The adjusting screw of a jack's overload valve is set at the factory, and users should leave it alone. A cap hides it and keeps dirt out.

- It closes a 15 mm bore in painted cast iron, opened to 16.5 mm for the first 1.5 mm.
- The adjusting screw's face lies 5 mm inside the boss and must not be touched.
- Beside it, on an axis 21.5 mm away, users turn a 22.2 mm tube to lower the jack. The cap must stay clear of that tube.
- It must stand out from the orange jack, so that nobody takes it for the lowering valve.
- It goes in by hand or with a light press, and stays in through knocks, rain and oil.
- No oil pressure reaches it. We need 50,000 a year.

With no pressure to hold, a hollow polypropylene moulding is enough. It is coloured red, so it stands out from the orange.

The body is 15.1 mm across, just over the bore. Behind it a 15.4 mm barb sits 3.5 mm inside, beyond the widened mouth, and presses 0.2 mm into the wall all round. The cap ends at 4.5 mm, half a millimetre short of the screw. The body and barb alone would not stop it there: a firm push or a knock could slide it on until it touches the screw. So a 16.2 mm shoulder runs from the boss's face to 1.5 mm inside, and seats on the step where the widened mouth ends. That step is a drilled cone, on which the shoulder's edge can settle 0.1 mm deeper; 0.4 mm to the screw then remains.

It stands 6 mm out of the boss. Its radius of about 7.5 mm leaves nearly 3 mm to the turning tube.

Walls are about 1.2 to 1.3 mm, so it cools evenly. Only the shoulder is thicker, at 1.8 mm, and any sink it leaves is out of sight. The outside tapers 0.6° and the inside 1° for release. The mould parts and gates at the shoulder's inner edge, where the marks are hidden in the widened mouth. The gate is trimmed to under 0.1 mm, as the shoulder has only 0.15 mm of room all round. The core draws first, so that the barb can spring inward and out of the mould.

The model, in FreeCAD:

```python
"""Cap."""

import math

import FreeCAD as App
import Part
from FreeCAD import Vector

OVERLOAD_BORE = 15
CAP_OUT = 6
CAP_IN = 4.5
CAP_T = 1.2
SHOULDER_D = 16.2  # enters the bore's widened mouth
SHOULDER_Z = 1.5  # seats on the step where the mouth ends


def revolved(profile):
    """A round piece from its (diameter, z) corners."""
    points = [Vector(d / 2, 0, z) for d, z in profile]
    face = Part.Face(Part.makePolygon(points + points[:1]))
    return face.revolve(Vector(0, 0, 0), Vector(0, 0, 1), 360)


def fillet_bottom(solid, radius):
    """Round the rim of the lowest face."""
    bottom = min(solid.Faces, key=lambda f: f.CenterOfMass.z)
    return solid.makeFillet(radius, bottom.Edges)


CAP_D, BARB_D, BARB_Z = OVERLOAD_BORE + 0.1, OVERLOAD_BORE + 0.4, CAP_IN - 1

# The outside tapers both ways from the parting, at the shoulder's inner edge
taper = 2 * math.tan(math.radians(0.6))
end_d = CAP_D - CAP_OUT * taper
rim_d = SHOULDER_D - SHOULDER_Z * taper
neck_d = CAP_D - (BARB_Z - SHOULDER_Z) * taper
cap = fillet_bottom(
    revolved([(0, -CAP_OUT), (end_d, -CAP_OUT), (CAP_D, 0), (rim_d, 0), (SHOULDER_D, SHOULDER_Z), (CAP_D, SHOULDER_Z), (neck_d, BARB_Z), (0, BARB_Z)]),
    CAP_T,
)
barb = revolved([(0, BARB_Z - 0.3), (CAP_D - 0.3, BARB_Z - 0.3), (BARB_D, BARB_Z), (OVERLOAD_BORE - 0.4, CAP_IN), (0, CAP_IN)])

pocket_d = CAP_D - 2 * CAP_T
floor_z = CAP_T - CAP_OUT
floor_d = pocket_d - 2 * (CAP_IN - floor_z) * math.tan(math.radians(1))
pocket = fillet_bottom(
    revolved([(0, floor_z), (floor_d, floor_z), (pocket_d, CAP_IN), (0, CAP_IN)]),
    CAP_T / 2,
)

result = cap.fuse(barb).cut(pocket)
Part.show(result)
```
